Design the front of a 230 V, 15 A connector that plugs into a car's Type 2 inlet (IEC 62196-2). Sizes are in mm: x and y from the axis, flat upward, depths from the rim.

1. Inlet: takes a nose 63 across, 56 over the flat. Its block is 33.5 long, with bores 29 deep. Its bolt needs a 7.8 x 9 opening, centred 8.5 deep, at either side or below.
2. Sockets, from behind: five 9 thick at (0, 0), (±16, 0), (±8, -13.9), for 6 mm pins; two 5.2 thick at (±8, 11.2), for 3 mm pins. Ahead of 35 deep they slim, to 8.4 and 4.7 by 33 deep, and they end 6.5 and 16 deep. Collars seat 43 deep. O-rings, 7 x 1.5 and 4 x 1, lie 39 deep.
3. Retainer: 45 deep, screws at (0, 16.5), (0, -23.5).
4. Handle: bosses 68 deep at (±18.5, ±12.5), 2.9 screws from the front, up to 276 N each. Its mouth starts 38.6 deep, 70 across and 63 over the flat, with a 3 wall; a seal 2.2 thick lies inside it, round the nose.
5. IP54, -10 to 40 °C, 30,000 yearly.

The inlet decides the depths. Its bores reach to 33.5 - 29 = 4.5 mm behind the rim, so the seven contact towers must end deeper than that; I end them at 4.7. The well is 35.5 deep, which lets the block go home.

The part is moulded in flame-retardant, glass-filled nylon, stiff enough for slender towers and posts. Three slides form the bolt's windows.

The large bores narrow from 9.45 mm at the back to 8.8 at the front, so their core pins draw out. At the O-ring they leave 1.2 mm for a 1.5 mm cord, a squeeze of a fifth.

Four hollow posts reach back past the retainer to the handle. The screws drop through them from the well. Round a screw's head the post has 32 mm² of wall, so 276 N gives 276/32 = 8.6 MPa. A recess in each post's end takes an O-ring, as water could follow the screw into the handle.

The model, in CadQuery:

```python
"""Nose."""

from math import radians, sqrt, tan
import cadquery as cq

SMALL_PILOT = 2.3
BOSS_D = 6.2
WALL = 3
NOSE_R, NOSE_FLAT, NOSE_L = 31.5, 24.5, 34
WELL_R, WELL_FLAT, WELL_DEPTH = 25.9, 18.9, 35.5
TOWER_Z = -4.7  # the inlet's block, 33.5 long, goes fully home with the towers in its bores, 29 deep
COLLAR_R, COLLAR_FLAT, COLLAR_Z = 35, 28, -38
POWER_PLACES = {"PE": (0, 0), "L": (16, 0), "N": (-16, 0), "L2": (8, -13.9), "L3": (-8, -13.9)}
SIGNAL_PLACES = {"CP": (-8, 11.2), "PP": (8, 11.2)}  # on the face, flat up: control pilot left, above N; proximity right, above L1
POWER = dict(pin=6, tower=13.8, bore=9.45)
SIGNAL = dict(pin=3, tower=9.3, bore=5.55)
SOCKET_SEAT = -43
RETAINER_Z = -45
RETAINER_SCREWS = [(0, 16.5), (0, -23.5)]
NOSE_SCREWS = [(x, y) for x in (-18.5, 18.5) for y in (-12.5, 12.5)]
SPIGOT_R = 30.2
SPIGOT_FLAT = 23
POST_Z = -68
POST_D = 9.2
POST_RECESS_D = 6.3
POST_RECESS = 1.15


def pegs(places, d, z0, z1, draft=0.6):
    """Round posts or holes, d across at z0, that narrow toward z1."""
    high = abs(z1 - z0)
    peg = cq.Solid.makeCone(
        d / 2, d / 2 - high * tan(radians(draft)), high, cq.Vector(0, 0, z0), cq.Vector(0, 0, z1 - z0)
    )
    return cq.Workplane().pushPoints(list(places)).eachpoint(peg)


def dee(r, flat, z):
    """The type 2 outline: a circle with a flat on top and rounded corners."""
    # the corners, of radius r - 21, have their centres 21 from the axis
    y = flat - (r - 21)
    x = sqrt(21**2 - y**2)
    k = r / 21
    return (
        cq.Workplane("XY", origin=(0, 0, z))
        .moveTo(-x, flat)
        .lineTo(x, flat)
        .tangentArcPoint((k * x, k * y), relative=False)
        .threePointArc((0, -r), (-k * x, k * y))
        .tangentArcPoint((-x, flat), relative=False)
        .close()
        .val()
    )


def dee_block(r, flat, z0, z1, draft=0.6):
    inset = abs(z1 - z0) * tan(radians(draft))
    wires = [dee(r, flat, z0), dee(r - inset, flat - inset, z1)]
    return cq.Workplane(obj=cq.Solid.makeLoft(wires, True))


def drafted_slot(workplane, width, height, depth, draft):
    """A rectangular way that narrows as it goes down from the workplane."""
    less = 2 * depth * tan(radians(draft))
    return (
        workplane.rect(width, height)
        .workplane(offset=-depth)
        .rect(width - less, height - less)
        .loft(ruled=True)
    )


def lock_window(turn):
    """The way of the car's locking bolt into the nose."""
    side = cq.Workplane("YZ", origin=(WELL_R + 35, 0, -8.5))
    return drafted_slot(side, 9.2, 10.4, 35.5, 1).rotate((0, 0, 0), (0, 0, 1), turn)


collar = dee_block(COLLAR_R, COLLAR_FLAT, COLLAR_Z, -NOSE_L, 2).faces(">Z").edges().fillet(1)
body = (
    dee_block(NOSE_R, NOSE_FLAT, -NOSE_L, 0)
    .union(collar)
    .cut(dee_block(WELL_R + 0.37, WELL_FLAT + 0.37, 0, -WELL_DEPTH))
    .faces(">Z")
    .edges()
    .chamfer(1.1)
)
body = body.union(dee_block(SPIGOT_R, SPIGOT_FLAT, COLLAR_Z, RETAINER_Z))
body = body.cut(dee_block(SPIGOT_R - 2, SPIGOT_FLAT - 2, RETAINER_Z, COLLAR_Z))
for turn in (0, 180, 270):
    body = body.cut(lock_window(turn))

# channel under the flat
body = body.cut(drafted_slot(cq.Workplane("XY", origin=(0, WELL_FLAT, 0)), 15, 2.6, WELL_DEPTH, 0.6))

body = body.union(pegs(NOSE_SCREWS, POST_D, COLLAR_Z, POST_Z))
body = body.union(pegs(RETAINER_SCREWS, BOSS_D, COLLAR_Z, RETAINER_Z))
body = body.cut(pegs(RETAINER_SCREWS, SMALL_PILOT, RETAINER_Z, COLLAR_Z + 0.5))

for kind, places in ((POWER, POWER_PLACES.values()), (SIGNAL, SIGNAL_PLACES.values())):
    body = (
        body.union(pegs(places, kind["tower"] + 0.3, -WELL_DEPTH, TOWER_Z, 0.65))
        .union(pegs(places, kind["bore"] + 3.5, COLLAR_Z, SOCKET_SEAT))
        .cut(pegs(places, kind["bore"], SOCKET_SEAT, TOWER_Z - 1.5, 0.5))
        .cut(pegs(places, kind["bore"] + 0.8, SOCKET_SEAT, SOCKET_SEAT + 1.2, 20))  # leads the O-ring in
        .cut(pegs(places, kind["pin"] + 1, TOWER_Z, TOWER_Z - 1.5, 5))
    )

body = (
    body.cut(pegs(NOSE_SCREWS, 6.4, -WELL_DEPTH, POST_Z + WALL))
    .cut(pegs(NOSE_SCREWS, 3.2, POST_Z + WALL, POST_Z))
    .cut(pegs(NOSE_SCREWS, POST_RECESS_D, POST_Z, POST_Z + POST_RECESS))
)

result = body
```
